Design the bar that joins a tooling plate to the vertical slide behind it. The plate guides two punches, so it must return to the same place after service.

Datum: the floor of the slide's groove, at its middle.
- The groove is horizontal, 15.04 mm high, 3 mm deep and 145 mm long.
- Two M6 screws come through the slide at 23 mm either side, and a 5 mm dowel stands out 10 mm at the middle.
- The tooling plate lies on top. Its M6 screws are at x = -33, 9.5 and 52 mm and its 5 mm dowels at x = -10 and 36 mm, all 13 mm in front of the datum.
- Tool holders below the plate begin 25 mm in front of the datum.
- The tooling weighs about 1.5 kg and moves at 150 mm/s.

Indoor use; ten a year.

With so little load, location is the real task. The bar is 15 mm high, a close fit in the 15.04 mm groove, so the groove keeps it level while the central dowel fixes it sideways. It runs the slide's full 145 mm. Its depth is 24 mm, which leaves 1 mm to the tool holders.

C45 flat bar, milled in two set-ups and nickel plated, holds threads and dowels well. The M6 threads for the plate go right through. The plate's two dowels are pressed into holes reamed 0.03 mm under size, while the dowel from the slide enters a 5 mm slip fit 12 mm deep, so the bar can come off. The holes for the plate's dowels are reamed through plate and bar together, with the plate screwed down and set true to the punches; those in the plate are then eased to a slip fit.

The rear M6 threads are 13 mm deep and pass between the upright holes; the nearest are 4 mm apart. The edge holes are drilled in a jig.

CAD program (build123d, mm):

```python
"""Carrier bar. Its underside is z = 0 and y runs to the back; the brief's datum, the middle of the groove's floor, is at (0, 50, 7.5)."""

import itertools
from build123d import *

PITCH = {2.5: 0.45, 3: 0.5, 4: 0.7, 5: 0.8, 6: 1, 8: 1.25, 10: 1.5, 14: 2, 16: 2}
LEAD_IN = 0.3
TIGHT = 0.03
WALL_Y = 90
CARRIAGE_TALL = 28
HEAD_T = 15
HEAD_W = 145
GROOVE = 3
HEAD_BACK = WALL_Y - CARRIAGE_TALL
HEAD_FRONT = HEAD_BACK - HEAD_T
HEAD_SCREW_X = 23
LEDGE_FRONT = 26
LEDGE_Y = 37
GUIDE_SCREWS, GUIDE_DOWELS = (-33, 9.5, 52), (-10, 36)
UP = (0, 0, 1)
BACK = (0, 1, 0)
UNDER = (Align.CENTER, Align.CENTER, Align.MAX)
CUT = Mode.SUBTRACT


def both(offset, middle=0):
    return (middle - offset, middle + offset)


def grid(*axes):
    """Every combination of the given x, y and z values."""
    return list(itertools.product(*(a if isinstance(a, (tuple, list)) else [a] for a in axes)))


def facing(points, way=UP):
    return [Plane(p, z_dir=way).location for p in points]


def block(x, y, z, mode=Mode.ADD):
    """A box between two x, two y and two z values."""
    with Locations((min(x), min(y), min(z))):
        Box(abs(x[1] - x[0]), abs(y[1] - y[0]), abs(z[1] - z[0]), align=Align.MIN, mode=mode)


def drilled(d, depth, points=((0, 0, 0),), way=UP):
    """Holes into the face that looks along way."""
    with Locations(*facing(points, way)):
        Cylinder(d / 2, depth, align=UNDER, mode=CUT)


def reamed(d, depth, points, way=UP):
    with Locations(*facing(points, way)):
        Cylinder(d / 2, depth, align=UNDER, mode=CUT)
        Cone(d / 2, d / 2 + LEAD_IN, LEAD_IN, align=UNDER, mode=CUT)


def tapped(size, depth, points, way=UP, blind=False):
    """Threads at their major diameter; a blind one is drilled three pitches deeper."""
    drilled(size, depth, points, way)
    if blind:
        drilled(size - PITCH[size], depth + 3 * PITCH[size], points, way)


def tongue():
    """The screws and the dowel of an edge that stands in a head slide's groove."""
    tapped(6, 13, grid(both(HEAD_SCREW_X), HEAD_FRONT + GROOVE, HEAD_T / 2), BACK, blind=True)
    reamed(5, 12, [(0, HEAD_FRONT + GROOVE, HEAD_T / 2)], BACK)


with BuildPart() as bar:
    block(both(HEAD_W / 2), (LEDGE_FRONT, HEAD_FRONT + GROOVE), (0, HEAD_T))
    tapped(6, HEAD_T, grid(GUIDE_SCREWS, LEDGE_Y, HEAD_T))
    reamed(5 - TIGHT, HEAD_T, grid(GUIDE_DOWELS, LEDGE_Y, HEAD_T))
    tongue()

result = bar.part
```
